One roller of a pasta machine is hollow and turns on a fixed axle. This part closes the roller's left end and is its bearing there.

- Roller: 25 mm outside, with a hexagon seat 14.96 mm across flats and 8 mm deep, starting at its end face (the datum). Behind the seat the bore narrows to 14.6 mm.
- Axle: nickel-plated steel, 9.90 mm diameter, concentric with the roller.
- Frame: the PTFE-lined flange of the axle's bush stands 1.5 mm outside the datum. It is the roller's end stop on this side, and must not be pinched.
- Load: half of the dough's 1,500 N, so 750 N, at hand-cranking speed.
- Dough and flour reach the outer edge; the machine is brushed clean, not washed.
- It must never turn in the roller or come out.
- 50,000 a year.

This is a flanged bearing with a hexagon outside. Pressed and sintered, it comes out in two levels with only the bore left to size. I use stainless powder because the rim lies beside the dough and the bore must stay bare.

The shank is 15 mm across flats and 8 mm long, a 0.04 mm press in the seat, and its flats keep it from turning. Its corners are rounded to 2.5 mm.

The 25 mm flange carries the roller's surface outward. It is 1.4 mm thick, which leaves the roller 0.1 mm to slide before the flange meets the bush.

The 10 mm bore starts with 0.1 mm of play on the axle, and closes a little as the shank is pressed in. It runs through flange and shank, 9.4 mm in all, so 750 N gives 750 / (10 × 9.4) = 8 MPa, modest for such slow turning as long as the bore is oiled. Dry, the stainless steel would gall on the axle's nickel, so the plug's pores must be filled with food-grade oil before it is pressed in. The wall is 2.5 mm at the flats.

The part in OpenSCAD (millimetres):

```openscad
// Roller plug. Left bearing of the hollow roller, on its fixed axle.

$fn = 96;

COLLAR = 1.5;
SHANK_AF = 15;
SHANK_L = 8;
SHEETING_D = 25;
AXLE_D = 10;

eps = 0.01;

// The hexagon that is pressed into a roller's end.
module shank() {
    translate([0, 0, -SHANK_L])
        linear_extrude(SHANK_L + eps)
            offset(r = 2.5) offset(delta = -2.5)
                rotate(30)
                    circle(d = SHANK_AF / cos(30), $fn = 6);
}

module plug() {
    difference() {
        union() {
            cylinder(d = SHEETING_D, h = COLLAR - 0.1);
            shank();
        }
        translate([0, 0, -SHANK_L - eps])
            cylinder(d = AXLE_D, h = SHANK_L + COLLAR - 0.1 + 2 * eps);
    }
}

plug();
```
